A 5 mm rubber-sheathed cable hangs in a moving loop beside a walking robot's left hip and then runs on to a drive on the thigh; this part holds it where the loop ends, so that the drive's plug isn't pulled. From the hip pitch axis and the leg's plane, the thigh offers a flat seat 22 mm outboard with an M4 thread at 56.5 mm radius, straight up when the robot stands, for a screw 16 mm long; the cable passes parallel to the axis at 58 mm radius, 36° behind that screw, and the drive's flange, 105 mm across, fills the middle from 29 to 36 mm outboard. The cable has its plugs moulded on, so it can't be threaded through; 100 a year, indoors.

Since the plugs are already on the cable, the eye must be open at one side. It is 4.8 mm across for a 5 mm sheath, and its mouth is 3.6 mm wide, so the cable is pushed in, gripped lightly and can't fall out. That takes a material with some spring, and at 100 a year no mould: PA12, sintered and painted.

The body is a curved strip from 53 to 60.5 mm radius. It follows the drive's flange with 0.5 mm of air and reaches from the screw round to the eye. It is 16 mm tall, which gives the cable a long hold and sends it off straight, parallel to the axis. The loop bends over the eye's inboard edge at every step, and a sharp edge would chafe the sheath, so this one has a 1 mm round, which runs on along the mouth. The wall round the eye is 2 mm thick and has room for it.

The screw's head sits in a groove 6 mm below the top. That leaves 10 mm of plastic under it and 6 mm of a 16 mm screw in the thigh.

The eye alone doesn't hold the cable lengthwise. It squeezes the sheath by only 0.2 mm, and sintering scatters by about as much, so the cable could slide and pull at the plug. Once the cable is in the eye, a cable tie 2.5 mm wide is therefore drawn tight round the sheath, against the eye's outboard end. When the loop pulls, the tie bears on the eye, and the plug is spared. The tie needs no slot in the guide.

The part in CadQuery (millimetres):

```python
"""Cable guide left. On top of the thigh's hub, with an eye for the knee drive's cable.

The origin is on the hip pitch axis, in the leg's plane. z points outboard, y to the rear and x down the thigh, which leans back 23° when the robot stands: straight up is then at 157° from x."""

import math
import cadquery as cq


def sin(a):
    return math.sin(math.radians(a))


def cos(a):
    return math.cos(math.radians(a))


def polar(r, a):
    return (r * cos(a), r * sin(a))


THIGH_LEAN = 23
CLEAR = {2.5: 2.9, 3: 3.4, 4: 4.5, 5: 5.5, 6: 6.6}
SINK = {2.5: 5, 3: 6, 4: 7.5, 5: 9.5}  # counterbores
EAR_R = 56.5
TOP_EAR = 180 - THIGH_LEAN
SHELF_W = (-13.5, 22)
GUIDE_W, GUIDE_SEAT_W, GUIDE_R, GUIDE_ARC, GUIDE_EYE, GUIDE_ROUND, LEG_CABLE_D = 38, 32, (53, 60.5), (8, 36), 4.8, 1, 5  # the eye is sprung onto the sheath, and a tie round the sheath bears on its outboard end


def radial(r, a, z):
    """A level workplane at a polar position, with its x pointing away from the hip axis."""
    return cq.Workplane(cq.Plane(origin=(*polar(r, a), z), xDir=(cos(a), sin(a), 0), normal=(0, 0, 1)))


inner, outer = GUIDE_R
start, end = TOP_EAR - GUIDE_ARC[1], TOP_EAR + GUIDE_ARC[0]
middle = (start + end) / 2
height = GUIDE_W - SHELF_W[1]
eye = polar(outer - 2.5, start)
at_eye = radial(outer - 2.5, start, SHELF_W[1])

guide = (
    cq.Workplane("XY", origin=(0, 0, SHELF_W[1]))
    .moveTo(*polar(inner, start))
    .lineTo(*polar(outer, start))
    .threePointArc(polar(outer, middle), polar(outer, end))
    .lineTo(*polar(inner, end))
    .threePointArc(polar(inner, middle), polar(inner, start))
    .close()
    .extrude(height)
    .union(at_eye.circle(GUIDE_EYE / 2 + 2).extrude(height))
    .cut(at_eye.circle(GUIDE_EYE / 2).extrude(height))
    .cut(at_eye.rect(2.5 + GUIDE_EYE, LEG_CABLE_D - 1.4, centered=(False, True)).extrude(height))  # the cable is pushed in here
    .cut(radial(EAR_R, TOP_EAR, GUIDE_SEAT_W).rect(20, SINK[4]).extrude(GUIDE_W - GUIDE_SEAT_W))
    .cut(radial(EAR_R, TOP_EAR, SHELF_W[1]).circle(CLEAR[4] / 2).extrude(height))
)
guide = (
    guide.edges()
    .filter(lambda e: (e.positionAt(0.5) - cq.Vector(*eye, SHELF_W[1])).Length < GUIDE_EYE / 2 + 1.5)
    .fillet(GUIDE_ROUND)  # the loop bends over the inboard edge of the eye and its mouth
)

result = guide
```
